Positions in mm from the middle of the underside; x lengthwise, z up.
- Job: upright outer walls of a ceiling-hung mains drive, 99 x 47, corner radius 6, between a top cover at z 68 and a flush bottom cover 1.8 thick.
- Top cover: 4.6 bosses at (±42.6, ±16.6) end at z 59.9; 2.2 x 9.5 screws enter from below. Rubber mounts round them, 8.4 across, stand at z 60.5. Side lips along the walls, out to x ±36, reach down to z 58.
- Bottom cover: 2.2 x 6.5 screws at (-43.8, ±10) and (32.5, ±18); its wells end at z 3.4.
- Gear lid: underside z 63, edges y ±18.2. Stop it within 0.5 under 50 N downward at x -26.
- Motor: 36 across at x 27, rear face at z 8.5; it enters from above.
- Latch: its slider, and springs at (45.6, ±7.4), land at z 53.5; thumb pad 7.8 wide sweeps z 58.4 to 67.8.
- Cord: 4.8 across, -x end, z 2.5; 30 N pull, which its strain relief, 12.6 wide from z 1.8 to 6.9, brings onto the end wall from inside.
- 100,000 a year.

Mains parts inside call for a flame-retardant grade, so the shell is injection-moulded PC-ABS V0. Four slides form the outside, which can then stay upright without draft.

Features face both ways inside, so two cores meet at z 52. The wall is 2.1 mm there and thins toward both open ends. Corner ledges carry short pillars that support the mounts at z 60.5. Each has a socket 0.6 mm deep that centres the cover's boss, and a bore from below for the screw head.

Four ribs end at z 62.6 and catch the gear lid after 0.4 mm; the two nearest the push take about 21 N each. The latch shelf at z 53.5 has two spring pegs and is cut back to let the motor pass.

The bottom screws enter bosses that each stand on two webs of 1 mm, about 60% of the wall, which is 1.7 mm there. A single web of 2.4 mm would be thicker than the wall and leave sink marks on the outside. The middles of the two are 3.4 mm apart, so that they hold the boss against the screw's torque. Above each boss a straight strip of wall lets a finger of the upper core draw out. The thumb window is 8.1 mm wide, and the cord leaves through a round-topped notch 5 mm wide and high.

CAD program (CadQuery, mm):

```python
"""Body shell."""

import math
import cadquery as cq

LENGTH = 99
WIDTH = 47
CORNER = 6
OUTPUT_X = -26
NOTCH_W, NOTCH_H = 5, 5
SEAM = 68
DRAFT = 0.5
WALL = 2.1
SLIDE = 0.15
SLOPE = math.tan(math.radians(DRAFT))
ROOM_X, ROOM_Y, WAIST = LENGTH / 2 - WALL, WIDTH / 2 - WALL, 52  # the shell's room is narrowest at WAIST
FLOOR, SKIRT = 1.8, 1.2
PILOT_D = 1.8
CLEAR_D = 2.5
BOSS_D = 4.6
SHORT_SCREW_L = 6.5
HEAD_BORE = 4.8
PILLAR_X, PILLAR_Y, PILLAR_D = 42.6, 16.6, 7.2
LEDGE_TOP, PILLAR_FLOOR, PILLAR_SEAT, PILLAR_TOP = 54, 58.1, 59.9, 60.5
PILLARS = [(i * PILLAR_X, j * PILLAR_Y) for i in (-1, 1) for j in (-1, 1)]
STOP_X, STOP_Y, STOP_GAP = (36.4, 38), 16.5, 0.4
COVER_SCREWS = [(x, j * y, top) for x, y, top in ((-43.8, 10, 10.5), (32.5, 18, 7.9)) for j in (-1, 1)]  # with the tops of their bosses
COVER_SEAT = 2.3
COVER_WELL_TOP = 3.4
WEB, WEB_PITCH = 1, 3.4  # two webs to a boss, each about 60% of the wall, so that they leave no sink marks
SHAFT_W = 5.8
LATCH_X = 45.6
LATCH_T = 3
LATCH_W = 18.6
LATCH_TRAVEL = 3.6
LATCH_SHELF = 53.5
THUMB_W = 7.8
THUMB_Z = (62, 67.8)
SPRING_Y = 7.4
# Gears: module, teeth, helix
MOTOR_PINION, FIRST_WHEEL = (0.5, 12, 15), (0.5, 45, -15)
FIRST_PINION, SECOND_WHEEL = (0.6, 12, 0), (0.6, 49, 0)
SECOND_PINION, FINAL_WHEEL = (0.8, 12, 0), (0.8, 38, 0)


def pitch_r(gear):
    module, teeth, helix = gear
    return module * teeth / 2 / math.cos(math.radians(helix))


SECOND_X = OUTPUT_X + pitch_r(FINAL_WHEEL) + pitch_r(SECOND_PINION)
FIRST_X = SECOND_X + pitch_r(SECOND_WHEEL) + pitch_r(FIRST_PINION)
MOTOR_X = FIRST_X + pitch_r(FIRST_WHEEL) + pitch_r(MOTOR_PINION)
LID_Z = (63, 65)
MOTOR_D = 36
MOTOR_ROOM = 0.4


def post(points, d, z0, z1, draft=0.0):
    """A round post or hole at each point, d across at z0; with draft it narrows toward z1."""
    height = abs(z1 - z0)
    d1 = d - 2 * height * math.tan(math.radians(draft))
    start, direction = cq.Vector(0, 0, z0), cq.Vector(0, 0, z1 - z0)
    if draft:
        solid = cq.Solid.makeCone(d / 2, d1 / 2, height, start, direction)
    else:
        solid = cq.Solid.makeCylinder(d / 2, height, start, direction)
    return cq.Workplane("XY").pushPoints(points).eachpoint(lambda loc: solid.moved(loc))


def block(xs, ys, z0, z1, draft=0.0):
    """A block that spans xs and ys at z0; with draft it narrows toward z1."""
    return (
        cq.Workplane("XY", origin=(sum(xs) / 2, sum(ys) / 2, z0))
        .rect(abs(xs[1] - xs[0]), abs(ys[1] - ys[0]))
        .extrude(z1 - z0, taper=draft)
    )


def body_outline(z, inset=0.0):
    return (
        cq.Sketch()
        .rect(LENGTH - 2 * inset, WIDTH - 2 * inset)
        .vertices()
        .fillet(CORNER - inset)
        .reset()
        .moved(cq.Location(cq.Vector(0, 0, z)))
    )


def shell_room(upper):
    """The room above or below the shell's waist; it widens toward the open ends."""
    end = SEAM if upper else 0
    room = (
        cq.Workplane("XY")
        .placeSketch(body_outline(WAIST, WALL), body_outline(end, WALL - abs(end - WAIST) * SLOPE))
        .loft()
    )
    if not upper:
        room = room.union(cq.Workplane("XY").placeSketch(body_outline(0, SKIRT)).extrude(FLOOR))
    return room


def boss_shaft(x, y, top, inward=0.0, wider=0.0):
    """The room over a boss of the bottom cover's screws; it widens up to the waist. inward moves it off the wall."""
    half = SHAFT_W / 2
    if x < 0:
        return block((inward - ROOM_X, x + half), (y - half - wider, y + half + wider), WAIST, top, DRAFT)
    return block((x - half - wider, x + half + wider), (math.copysign(ROOM_Y - inward, y), y - math.copysign(half, y)), WAIST, top, DRAFT)


shell = cq.Workplane("XY").placeSketch(body_outline(0)).extrude(SEAM)
shell = shell.cut(shell_room(True)).cut(shell_room(False))

# Bosses for the bottom cover, each on two webs and under a strip of wall that is drawn upward
for x, y, top in COVER_SCREWS:
    shell = shell.union(boss_shaft(x, y, top, inward=-1).cut(boss_shaft(x, y, top, wider=1)))
    for aside in (-WEB_PITCH / 2, WEB_PITCH / 2):
        if x < 0:
            web = block((-ROOM_X - 1, x), (y + aside - WEB / 2, y + aside + WEB / 2), top, COVER_WELL_TOP, 1)
        else:
            web = block((x + aside - WEB / 2, x + aside + WEB / 2), (y, math.copysign(ROOM_Y + 1, y)), top, COVER_WELL_TOP, 1)
        shell = shell.union(web)
    shell = shell.union(post([(x, y)], BOSS_D, top, COVER_WELL_TOP, 1))
    shell = shell.cut(post([(x, y)], PILOT_D, COVER_WELL_TOP, min(top, COVER_SEAT + SHORT_SCREW_L + 0.6), DRAFT))

# Corner ledges with short pillars for the mounts, and ribs that stop the gear lid when the coupling is pushed
ledges = (
    cq.Workplane("XY", origin=(0, 0, WAIST))
    .pushPoints([(x + math.copysign(PILLAR_D / 2, x), y + math.copysign(PILLAR_D / 2, y)) for x, y in PILLARS])
    .rect(2 * PILLAR_D + 0.4, 2 * PILLAR_D + 0.4)
    .extrude(LEDGE_TOP - WAIST)
    .edges("|Z")
    .fillet(PILLAR_D / 2 + 0.2)
    .intersect(cq.Workplane("XY").placeSketch(body_outline(WAIST, WALL / 2)).extrude(LEDGE_TOP - WAIST))
)
shell = shell.union(ledges)
for x, y in PILLARS:
    shell = shell.union(
        block([math.copysign(stop, x) for stop in STOP_X], (math.copysign(STOP_Y, y), math.copysign(ROOM_Y + 1, y)), WAIST, LID_Z[0] - STOP_GAP, DRAFT)
    )
shell = (
    shell.union(post(PILLARS, PILLAR_D, PILLAR_TOP, LEDGE_TOP, -DRAFT))
    .cut(post(PILLARS, HEAD_BORE, PILLAR_FLOOR, WAIST, -3))
    .cut(post(PILLARS, CLEAR_D, PILLAR_FLOOR, PILLAR_TOP))
    .cut(post(PILLARS, CLEAR_D + 0.6, PILLAR_FLOOR, PILLAR_FLOOR + 0.4, 45))
    .cut(post(PILLARS, BOSS_D, PILLAR_SEAT, PILLAR_TOP, -20))
)

# Shelf of the latch, cut back to pass the motor, with its spring pegs and thumb window
shelf = (
    cq.Workplane("XY", origin=(LATCH_X + 0.5, 0, WAIST))
    .rect(LATCH_T + 2, LATCH_W)
    .extrude(LATCH_SHELF - WAIST)
    .cut(post([(MOTOR_X, 0)], MOTOR_D + 2 * MOTOR_ROOM, WAIST, LATCH_SHELF))
)
shell = (
    shell.union(shelf)
    .union(post([(LATCH_X, side * SPRING_Y) for side in (-1, 1)], 2, LATCH_SHELF, LATCH_SHELF + 2.4, 12))
    .cut(block((ROOM_X, LENGTH), (-THUMB_W / 2 - SLIDE, THUMB_W / 2 + SLIDE), THUMB_Z[0] - LATCH_TRAVEL - 0.3, SEAM))
)

# Cord notch
shell = shell.cut(
    cq.Workplane("YZ", origin=(-LENGTH / 2, 0, 0)).slot2D(2 * NOTCH_H, NOTCH_W, 90).extrude(WALL)
)

result = shell
```
